- Upright panel in a robot's tower. It carries the electronics on its back and the front cover on its edges. 200 a year.
- Datum: centre line, floor, and the frame posts' front faces, on which it lies.
- Holes of 4.1 mm in the frame: posts at ±229.5, heights 310, 540, 780, 1,000; cross tube at ±45, height 386; top rail at 0 and ±120, height 1,059.5. The welded frame varies by some tenths. A 25 mm mast stands against its middle in front, with 4.1 mm holes on the centre line at heights 362, 450, 560, 670, 780, 890 and 1,020.
- Front cover: inside faces at ±280.2 where its M5 screws sit, 32 mm ahead of the posts, at heights 290, 630 and 1,030. They close in by 2° a side toward the front.
- Units behind, 2.2 kg, on M4 screws (x, height: spacing): computer −108, 470: 172 × 90; safety controller 112, 690: 116 wide; fuses 65, 300: 84 wide; contactors 150 and 72, 460: 58 high; resistor 125, 545: 44 high. A circuit board on M3 at −108, 670: 120 × 70.
- Leads pass from back to front above the computer, and two from the safety controller at 60, 570.
- Room: 220 to 1,081 high, but the posts' feet reach up to 230, and the cover's sides curl inward below 241.

One sheet can do both jobs if its edges turn forward as flanges for the cover. I use 2 mm 5052-H32, which bends without cracking and keeps the tower light. It is laser-cut, bent twice at 6 mm inside radius, and anodised.

The panel is 836 mm high, from 244 to 1,080. The flanges reach 16 mm past the screws and lean in by 2°, so they lie flat against the cover's drafted flanks. They also stiffen the long edges.

Two millimetres is too thin for threads, so the cover's six screws and the units' fourteen go into clinch nuts, and the board stands on four pressed standoffs. All are in before assembly.

Holes to the welded frame are 4.5 mm for 4 mm rivets, which takes up its error. Those for the mast are 4.1, because the mast carries sensors that must not shift. Two slots at 570 mm, 150 × 20 and 30 × 24, let the leads through grommets.

CAD program (FreeCAD, mm):

```python
"""Bulkhead. Takes the face on its two flanges, and the electrics on its back.

x runs from the centre line, to the right as seen from the front, and z from the floor up.
The front faces -y; the posts' front faces lie at y = -100, not at 0.
"""

import math
import FreeCAD as App
import Part
from FreeCAD import Vector

SIDES = (1, -1)
WALL = 4
DRAFT = 2
SHEET = 2
TUBE = 25
RIVET_HOLE = 4.1
CLEAR = {3: 3.4, 4: 4.5, 5: 5.5, 6: 6.6, 8: 9}
CLINCH_HOLE = {3: 4.2, 4: 5.4, 5: 6.4, 6: 8.7}
TOWER_X = 285
FACE_BACK = -109
TOWER_BACK = -100
SEAM = 1080
FACE_SCREW_Y, FACE_SCREW_Z = -132, (290, 630, 1030)
FRAME_X = 242
POST_TOP = 1047
BEARER_Z = 386
POST_X = FRAME_X - TUBE / 2
BULKHEAD_LOW, BULKHEAD_R, BULKHEAD_RIVET_Z, TOWER_PORTS = 244, 6, (310, 540, 780, 1000), ((-108, 570, 150, 20), (60, 570, 30, 24))
HEAD_RIVET_X = (-120, 0, 120)
MAST_RIVET_Z = (362, 450, 560, 670, 780, 890, 1020)
BEARER_RIVET_X = (-45, 45)
UNITS = {"computer": (-108, 470), "safety": (112, 690), "fuse": (65, 300), "contactor 1": (150, 460), "contactor 2": (72, 460), "precharge": (125, 545), "power": (-108, 670)}
UNIT_BOLTS = {"computer": (172, 90), "safety": (116, 0), "fuse": (84, 0), "contactor 1": (0, 58), "contactor 2": (0, 58), "precharge": (0, 44)}
BOARDS = {"power": (130, 80)}
BOARD_MARGIN = 5
UP = Vector(0, 0, 1)
FORE = Vector(0, -1, 0)


def sin(angle):
    return math.sin(math.radians(angle))


def cos(angle):
    return math.cos(math.radians(angle))


def tan(angle):
    return math.tan(math.radians(angle))


def grid(centre, apart):
    """The corners of a rectangle of holes; a side of 0 makes it a pair."""
    return sorted({(centre[0] + i * apart[0] / 2, centre[1] + j * apart[1] / 2) for i in SIDES for j in SIDES})


def holes(places, d, reach=6):
    """Holes that go reach to each side of their places."""
    return [Part.makeCylinder(d / 2, 2 * reach, point - way * reach, way) for point, way in places]


def bent(z, points, t, r):
    """The section of a bent sheet: its middle line runs through points, and each corner has the inside radius r."""
    middle, points = r + t / 2, [Vector(x, y, z) for x, y in points]
    ways = [(b - a).normalize() for a, b in zip(points, points[1:])]
    sides, ends = [], []

    def left(way):
        return Vector(-way.y, way.x, 0)

    for off in (t / 2, -t / 2):
        edges = []
        first = last = points[0] + left(ways[0]) * off
        for corner, u, v in zip(points[1:], ways, ways[1:]):
            turn = math.copysign(middle, u.cross(v).z)
            centre = corner - u * (middle * math.tan(u.getAngle(v) / 2)) + left(u) * turn
            arc = [centre + left(way) * (off - turn) for way in (u, (u + v).normalize(), v)]
            edges += [Part.LineSegment(last, arc[0]).toShape(), Part.Arc(*arc).toShape()]
            last = arc[2]
        ends.append((first, points[-1] + left(ways[-1]) * off))
        edges.append(Part.LineSegment(last, ends[-1][1]).toShape())
        sides.append(edges)
    start, end = [Part.LineSegment(a, b).toShape() for a, b in zip(*ends)]
    return Part.Face(Part.Wire(sides[0] + [end] + sides[1][::-1] + [start]))


def slot(x, z, length, width):
    """A lying slot in the plane y = 0, length long over its round ends."""
    r = width / 2
    a = length / 2 - r
    return Part.Face(Part.Wire([
        Part.LineSegment(Vector(x - a, 0, z - r), Vector(x + a, 0, z - r)).toShape(),
        Part.Arc(Vector(x + a, 0, z - r), Vector(x + a + r, 0, z), Vector(x + a, 0, z + r)).toShape(),
        Part.LineSegment(Vector(x + a, 0, z + r), Vector(x - a, 0, z + r)).toShape(),
        Part.Arc(Vector(x - a, 0, z + r), Vector(x - a - r, 0, z), Vector(x - a, 0, z - r)).toShape(),
    ]))


def flank(x, y0, s, y, z, draft):
    """A place on the flank that is x wide at y0, and narrows by the draft toward the front."""
    return Vector(s * (x - abs(y - y0) * tan(draft)), y, z), Vector(s * cos(draft), -sin(draft), 0)


FACE_SCREWS = [flank(TOWER_X, FACE_BACK, s, FACE_SCREW_Y, z, DRAFT) for s in SIDES for z in FACE_SCREW_Z]
BULKHEAD_Y = TOWER_BACK - SHEET
HEAD_RIVETS = [(x, POST_TOP + TUBE / 2) for x in HEAD_RIVET_X]
BULKHEAD_RIVETS = [(s * POST_X, z) for s in SIDES for z in BULKHEAD_RIVET_Z] + [(x, BEARER_Z) for x in BEARER_RIVET_X]
UNIT_HOLES = [p for name, apart in UNIT_BOLTS.items() for p in grid(UNITS[name], apart)]


def board_holes(name):
    return grid((0, 0), [size - 2 * BOARD_MARGIN for size in BOARDS[name]])


STANDOFFS = [(UNITS[name][0] + x, UNITS[name][1] + y) for name in BOARDS for x, y in board_holes(name)]


def flange(y):
    return TOWER_X - (WALL + SHEET / 2) / cos(DRAFT) + (y - FACE_BACK) * tan(DRAFT), y


half = [flange(FACE_SCREW_Y - 16), flange(TOWER_BACK - SHEET / 2)]
bulkhead = bent(BULKHEAD_LOW, half + [(-x, y) for x, y in reversed(half)], SHEET, BULKHEAD_R).extrude(UP * (SEAM - BULKHEAD_LOW))
cuts = [slot(*port).extrude(FORE * (1 - BULKHEAD_Y)) for port in TOWER_PORTS]
cuts += holes([(Vector(x, TOWER_BACK, z), FORE) for x, z in BULKHEAD_RIVETS + HEAD_RIVETS], CLEAR[4])  # wide, for the welded frame's tolerance
for places, d in (([(0, z) for z in MAST_RIVET_Z], RIVET_HOLE), (UNIT_HOLES, CLINCH_HOLE[4]), (STANDOFFS, CLINCH_HOLE[3])):
    cuts += holes([(Vector(x, TOWER_BACK, z), FORE) for x, z in places], d)
cuts += holes(FACE_SCREWS, CLINCH_HOLE[5], 8)

result = bulkhead.cut(cuts)
Part.show(result)
```
